- Central body of a micro servo: gears run above it, motor and electronics sit below.
- Datum: centre of its lower joint face, z up, mm. Covers meet it at z = 0 and 9.8; four 1.2 screws pass at (±10.2, ±4.7).
- The lower cover's lip, 0.6 high, enters along both sides and the motor's end. At the +x end the lower joint face presses the lead's grommet, 5.1 wide, down onto the lead.
- Output bearing 6 x 2.3 at (6.1, 0), top at z = 6.85, about 61 N sideways at stall.
- Gear pins: 1.2 at (0.4, 0), foot at 4.9; 0.8 at (-3.94, 2.53), foot at 5.85. Lowest gear faces on them: 7.1 and 7.0.
- Wheels up to 8.8 across turn round the output and the thicker pin, one of 4.54 round the thinner.
- Motor 10 across at (-5.55, 0), shoulder at 5.6, with a bush 3 x 0.8 above.
- Potentiometer 8 x 8 on the output axis, top at 3.75, pilot 4.6 x 0.6; it must not turn. Board below, 9.4 wide, top at -1.05, must not lift.
- Gear centres may open by 0.06 at most.
- Passes a 23.4 x 12.4 opening; dripping water; -10 to 50 C.
- 50,000 a year.

Gear centres decide this part. It is injection moulded in PA6-GF30, and one half of the mould forms every seat that sets a centre: bearing, pins, motor bush and potentiometer pilot. Each seat is held in a 0.04 mm zone.

The pilot's seat is a sliding fit; the others are light presses with three flats. The flats yield, and still grip where a hole comes out large: 0.08 mm tight across them for the bearing, 0.04 for pins and bush.

The gear deck is 1.25 mm thick. Bosses below it give the bearing its full 2.3 mm and the thicker pin 2.15 mm of seat. Small pads round the pins stop 0.05 mm short of the gears, so these do not rub on the whole deck.

The outside is 23 x 12 mm, which leaves about 0.9 mm of wall beside the motor. A partition separates motor and potentiometer. Ribs on the side walls key the potentiometer's flat sides and end 0.15 mm above the board. A lip 0.6 mm high laps the upper seam, and a recess takes the lower cover's lip.

The model, in build123d:

```python
"""Middle case. z = 0 is the underside of the whole servo case, 7.5 mm below this part's lower joint face."""

import math
from collections import namedtuple
from build123d import *

LENGTH = 23
WIDTH = 12
CORNER = 0.8
LOWER_SEAM, UPPER_SEAM = 7.5, 17.3  # the case is widest at the lower seam
DRAFT = 0.5
WALL = 1.0
RIB = 0.8
INNER_FILLET = 0.3
LIP_INSET, LIP_HEIGHT, LIP_PLAY, LIP_X, LIP_Y = 0.5, 0.6, 0.05, 8.2, 2.8
SCREW_X, SCREW_Y, SCREW_BOSS = 10.2, 4.7, 1.45
SCREW_HOLE = 1.4
DECK_UNDER = 13.1
DECK_TOP = 14.35
WHEEL_ROOM, TIP_ROOM = 4.5, 0.2  # from the output axis to the end wall, and round the other wheels' tips
FUNNEL = 0.3
LEAD_IN = 0.15
BEARING_FIT, PIN_FIT = (0.03, 0.08), (0.01, 0.04)  # tight on the diameter: the round, and its three flats
Gear = namedtuple("Gear", "module teeth shift tip root backlash")  # backlash: off each tooth's thickness
FAST_BACKLASH = 0.02
SLOW_BACKLASH = 0.012
MOTOR_PINION, FIRST_WHEEL = Gear(0.15, 11, 0.45, 2.06, 1.36, FAST_BACKLASH), Gear(0.15, 29, -0.45, 4.54, 3.82, FAST_BACKLASH)
FIRST_PINION, SECOND_WHEEL = MOTOR_PINION, Gear(0.15, 56, -0.45, 8.58, 7.86, FAST_BACKLASH)
FOURTH_PINION, OUTPUT_WHEEL = Gear(0.3, 9, 0.5, 3.55, 2.22, SLOW_BACKLASH), Gear(0.3, 29, -0.5, 9.04, 7.64, SLOW_BACKLASH)
OUTPUT_X, MOTOR_X = 6.1, -5.55
MAIN_PIN_D = 1.2
MAIN_PIN_Z = 12.4
FIRST_PIN_D = 0.8
FIRST_PIN_Z = 13.35
SLIP = 0.02
END_PLAY = 0.05
HUB = 0.1
BORE_CHAMFER = 0.08
SECOND_Z = DECK_TOP + 0.25  # underside of the lowest wheel
FIRST_FOOT = SECOND_Z - HUB
Bearing = namedtuple("Bearing", "bore outside width")
LOWER_BEARING = Bearing(2, 6, 2.3)
LOWER_BEARING_Z = DECK_TOP - LOWER_BEARING.width
MOTOR_D = 10
MOTOR_BUSH_D = 3
POCKET_PLAY = 0.05
POT_SIZE = 8
POT_PILOT_D = 4.6
POT_RIBS = (2.8, 5.5)
POT_TOP = LOWER_BEARING_Z - RIB
BOARD_WIDTH = 9.4
BOARD_THICK = 0.6
BOARD_Z = 5.85
BOARD_PLAY = 0.15
UP = (Align.CENTER, Align.CENTER, Align.MIN)
DOWN = (Align.CENTER, Align.CENTER, Align.MAX)
CORNERS = [(1, 1), (-1, 1), (-1, -1), (1, -1)]
SCREWS = [(sx * SCREW_X, sy * SCREW_Y) for sx, sy in CORNERS]
MAIN_CENTRES, FIRST_CENTRES, MOTOR_CENTRES = (
    small.module * (small.teeth + large.teeth) / 2 for small, large in ((FOURTH_PINION, OUTPUT_WHEEL), (FIRST_PINION, SECOND_WHEEL), (MOTOR_PINION, FIRST_WHEEL)))
OUTPUT, MOTOR = (OUTPUT_X, 0), (MOTOR_X, 0)
MAIN_PIN = (round(OUTPUT_X - MAIN_CENTRES, 3), 0)
_span = MAIN_PIN[0] - MOTOR_X
_along = (MOTOR_CENTRES**2 - FIRST_CENTRES**2 + _span**2) / (2 * _span)
FIRST_PIN = (MOTOR_X + _along, math.sqrt(MOTOR_CENTRES**2 - _along**2))


def level(z):
    """A sketch plane that looks up."""
    return Plane.XY.offset(z)


def under(z):
    """A sketch plane that looks down."""
    return Plane((0, 0, z), x_dir=(1, 0, 0), z_dir=(0, 0, -1))


def lean(z):
    """How far the drafted outside stands back at height z."""
    return abs(z - LOWER_SEAM) * math.tan(math.radians(DRAFT))


def drafted(plan, wide, narrow, rounded=0):
    """A prism of the plan, true to size at height wide, drafted toward height narrow and rounded there."""
    with BuildPart() as prism:
        extrude(level(wide) * plan, amount=narrow - wide)
        walls = [face for face in prism.faces() if abs(face.normal_at().Z) < 0.5]
        draft(walls, level(wide) if narrow > wide else under(wide), DRAFT)
        if rounded:
            fillet(prism.edges().group_by(Axis.Z)[-1 if narrow > wide else 0], rounded)
    return prism.part


def outline(z, inset=0):
    """The case's plan at height z."""
    back = lean(z) + inset
    with BuildSketch() as plan:
        RectangleRounded(LENGTH - 2 * back, WIDTH - 2 * back, max(CORNER - back, 0.1))
    return plan.sketch


def room(z):
    """The plan inside the walls, less the four screw bosses."""
    with BuildSketch() as plan:
        Rectangle(LENGTH - 2 * (lean(z) + WALL), WIDTH - 2 * (lean(z) + WALL))
        with Locations([(sx * (SCREW_X - SCREW_BOSS + 2), sy * (SCREW_Y - SCREW_BOSS + 2)) for sx, sy in CORNERS]):
            RectangleRounded(4, 4, SCREW_BOSS, mode=Mode.SUBTRACT)
    return plan.sketch


def gear_room():
    with BuildSketch() as plan:
        with Locations(OUTPUT):
            Circle(OUTPUT_WHEEL.tip / 2 + TIP_ROOM)
            Rectangle(2 * WHEEL_ROOM, WIDTH, mode=Mode.INTERSECT)
        with Locations(FIRST_PIN):
            Circle(FIRST_WHEEL.tip / 2 + TIP_ROOM)
        add(room(UPPER_SEAM))
    return plan.sketch


def motor_plan(play=0):
    with BuildSketch() as plan:
        with Locations(MOTOR):
            Circle(MOTOR_D / 2 + play)
    return plan.sketch


def wall_ribs(inner):
    """Two ribs on each side wall, from y = inner outward."""
    with BuildSketch() as plan:
        with Locations([(x, side * (inner + WIDTH / 2 - LIP_INSET) / 2) for x in POT_RIBS for side in (-1, 1)]):
            Rectangle(RIB, WIDTH / 2 - LIP_INSET - inner)
    return plan.sketch


def lips(z, play=0, ends=(-1, 1)):
    """The lapped seam: the inner half of each wall between the screw bosses."""
    with BuildSketch() as plan:
        Rectangle(2 * (LIP_X + play), WIDTH)
        with Locations([(end * LENGTH / 4, 0) for end in ends]):
            Rectangle(LENGTH / 2, 2 * (LIP_Y + play))
        add(outline(z, LIP_INSET - play), mode=Mode.INTERSECT)
    return plan.sketch


def press_seat(diameter, fit):
    """A light press, with three flats that yield and still grip where the hole comes out large."""
    press, crush = fit
    with BuildSketch() as plan:
        Circle((diameter - press) / 2)
        RegularPolygon((diameter - crush) / 2, 3, major_radius=False, mode=Mode.INTERSECT)
    return plan.sketch


boss_r, lip_room = LOWER_BEARING.outside / 2 + RIB, LOWER_SEAM + LIP_HEIGHT + 0.1
with BuildPart() as wiring:  # the room of the potentiometer, behind a partition
    with BuildSketch(mode=Mode.PRIVATE) as plan:
        add(room(LOWER_SEAM))
        add(motor_plan(WALL - POCKET_PLAY), mode=Mode.SUBTRACT)
        with Locations((MOTOR_X + MOTOR_D / 2 - LEAD_IN, 0)):
            Rectangle(LENGTH, WIDTH, align=(Align.MIN, Align.CENTER), mode=Mode.INTERSECT)
        fillet(plan.vertices().group_by(Axis.X)[0], WALL / 2)
    add(drafted(plan.sketch, LOWER_SEAM, DECK_UNDER, INNER_FILLET))
    # bosses of the lower bearing and the main pin, tied to the partition and the walls
    with BuildSketch(level(DECK_UNDER)):
        with Locations(OUTPUT):
            Circle(boss_r)
            Rectangle(LENGTH / 2, MAIN_PIN_D + 2 * RIB, align=(Align.MAX, Align.CENTER))
            Rectangle(LENGTH, RIB)
        with Locations((POT_RIBS[1], 0)):
            Rectangle(RIB, WIDTH)
    extrude(amount=POT_TOP - DECK_UNDER, mode=Mode.SUBTRACT)
with BuildPart() as ribs:  # they key the potentiometer and hold the board down
    add([drafted(plan, DECK_UNDER, BOARD_Z + BOARD_THICK + BOARD_PLAY) for plan in wall_ribs(POT_SIZE / 2 + SLIP).faces()])
    with Locations((0, WIDTH / 2, lip_room), (0, -WIDTH / 2, lip_room)):
        Box(LENGTH, 2 * (WALL + 2 * LIP_PLAY), lip_room, align=DOWN, mode=Mode.SUBTRACT)
    chamfer([e for e in ribs.edges().filter_by(Axis.X).group_by(Axis.Z)[0] if abs(e.center().Y) < BOARD_WIDTH / 2], FUNNEL)
with BuildPart() as case:
    add(drafted(outline(LOWER_SEAM), LOWER_SEAM, UPPER_SEAM))
    # gear deck with its thrust pads, and upper lip
    extrude(level(UPPER_SEAM) * lips(UPPER_SEAM), amount=LIP_HEIGHT)
    add(drafted(gear_room(), UPPER_SEAM + LIP_HEIGHT, DECK_TOP), mode=Mode.SUBTRACT)
    pins = ((MAIN_PIN, MAIN_PIN_D, MAIN_PIN_Z, SECOND_Z - END_PLAY), (FIRST_PIN, FIRST_PIN_D, FIRST_PIN_Z, FIRST_FOOT - END_PLAY))
    for at, diameter, _, pad in pins:
        with Locations((*at, DECK_TOP)):
            Cylinder(diameter / 2 + WALL / 2, pad - DECK_TOP, align=UP)
    # motor pocket, wiring room and the recess for the lower lip
    add(drafted(motor_plan(POCKET_PLAY + lean(DECK_UNDER)), LOWER_SEAM, DECK_UNDER, INNER_FILLET), mode=Mode.SUBTRACT)
    add(wiring.part, mode=Mode.SUBTRACT)
    extrude(level(LOWER_SEAM) * lips(LOWER_SEAM, LIP_PLAY, ends=(-1,)), amount=lip_room - LOWER_SEAM, mode=Mode.SUBTRACT)
    add(ribs.part)
    # One half of the mould forms all that sets the gears' centres: the seats of the lower bearing, the potentiometer's pilot, both pins and the motor's bush
    extrude(Pos(*OUTPUT, LOWER_BEARING_Z) * press_seat(LOWER_BEARING.outside, BEARING_FIT), amount=LOWER_BEARING.width, mode=Mode.SUBTRACT)
    with Locations((*OUTPUT, DECK_TOP)):
        Cone(LOWER_BEARING.outside / 2 - BEARING_FIT[1], LOWER_BEARING.outside / 2 + LEAD_IN, FUNNEL, align=DOWN, mode=Mode.SUBTRACT)
    with Locations((*OUTPUT, POT_TOP)):
        Cylinder((POT_PILOT_D + SLIP) / 2, RIB, align=UP, mode=Mode.SUBTRACT)
        Cone(POT_PILOT_D / 2 + LEAD_IN, POT_PILOT_D / 2, LEAD_IN, align=UP, mode=Mode.SUBTRACT)
    for at, diameter, foot, pad in pins:
        extrude(Pos(*at, foot) * press_seat(diameter, PIN_FIT), amount=pad - foot, mode=Mode.SUBTRACT)
        with Locations((*at, pad)):
            Cone(diameter / 2 - PIN_FIT[1], diameter / 2 + BORE_CHAMFER, LEAD_IN, align=DOWN, mode=Mode.SUBTRACT)
    extrude(Pos(*MOTOR, DECK_UNDER) * press_seat(MOTOR_BUSH_D, PIN_FIT), amount=DECK_TOP - DECK_UNDER, mode=Mode.SUBTRACT)
    with Locations((*MOTOR, DECK_UNDER)):
        Cone(MOTOR_BUSH_D / 2 + LEAD_IN, MOTOR_BUSH_D / 2 - PIN_FIT[1], LEAD_IN, align=UP, mode=Mode.SUBTRACT)
    with Locations([(*at, LOWER_SEAM) for at in SCREWS]):
        Cylinder(SCREW_HOLE / 2, UPPER_SEAM - LOWER_SEAM, align=UP, mode=Mode.SUBTRACT)

result = case.part
```
